A drone's flight-control board must be shielded from rotor vibration. This part sits between the board and its soft mounts and tunes them. Datum: centre of the board.

- Board: 40 by 130 by 1.6 mm, about 30 g with its components, holes at x ±15, y ±60. Soldered pins need 1 mm of room underneath.
- Mounts: four gel cylinders, 9 mm across, at the same positions, 0.5 N/mm each, tapped M3 and 3 mm deep.
- One M3 x 8 screw at each mount passes through board and part.
- The sprung mass must resonate below 21 Hz: the rotors' lowest rate, in a hover with the tank empty, is about 34 Hz, and must be at least 1.6 times the resonance.
- The board carries a compass, so nothing magnetic.
- Stay within the board's outline.
- Dry, closed housing. 10,000 a year.

Four mounts make 2 N/mm. To resonate below 21 Hz they need at least 2,000 / (2π × 21)² = 0.115 kg on them, and the board gives only 0.03 kg. The rest has to fit under the board in a few millimetres, so I want a dense metal that is not magnetic and casts to size: zinc, die-cast with its holes.

A plate of 40 by 130 by 2.5 mm weighs about 87 g. With the board that is 0.117 kg, and the resonance falls to 20.8 Hz. At 34 Hz the mounts still pass on about 1 / ((34 / 21)² − 1) = 0.6 of the vibration, and less as the rotors turn faster.

That leaves no room for the mounts' spread: if they come 10% stiffer, the resonance is 21.8 Hz and misses the limit. The mounts must change to 0.4 N/mm each. The same plate then resonates at 18.6 Hz, and at 20.4 Hz on mounts 20% too stiff.

Four bosses raise the board 1.5 mm above the plate, clear of its pins. They make the part 4 mm high at the screws, which leaves 8 − 1.6 − 4 = 2.4 mm of thread in each mount without touching bottom. The holes taper from 3.7 mm, so the core pins draw out and an M3 screw passes without drilling.

The part in CadQuery (millimetres):

```python
"""Ballast. The mass that makes the flight board's mounts soft enough; zinc leaves the compass alone.

The origin lies below the board's centre, on the ballast's underside; z points up to the board, which rests at z = 4.
"""

import cadquery as cq

NOSE_BOARD = (40, 130)
NOSE_BOARD_BOLTS = [(x, y) for x in (-15, 15) for y in (-60, 60)]
BALLAST_T = 2.5
BALLAST_HIGH = 4


wide, long = NOSE_BOARD
plate = cq.Sketch().rect(wide, long).vertices().fillet(4).reset()
posts = (
    cq.Workplane("XY", origin=(0, 0, BALLAST_T))
    .pushPoints(NOSE_BOARD_BOLTS)
    .circle(6.8 / 2)
    .extrude(BALLAST_HIGH - BALLAST_T, taper=5)
)
holes = (
    cq.Workplane("XY", origin=(0, 0, BALLAST_HIGH))
    .pushPoints(NOSE_BOARD_BOLTS)
    .circle(3.7 / 2)
    .extrude(-BALLAST_HIGH, taper=2)
)
ballast = (
    cq.Workplane("XY")
    .placeSketch(plate)
    .extrude(BALLAST_T, taper=2)
    .union(posts)
    .cut(holes)
)

result = ballast
```
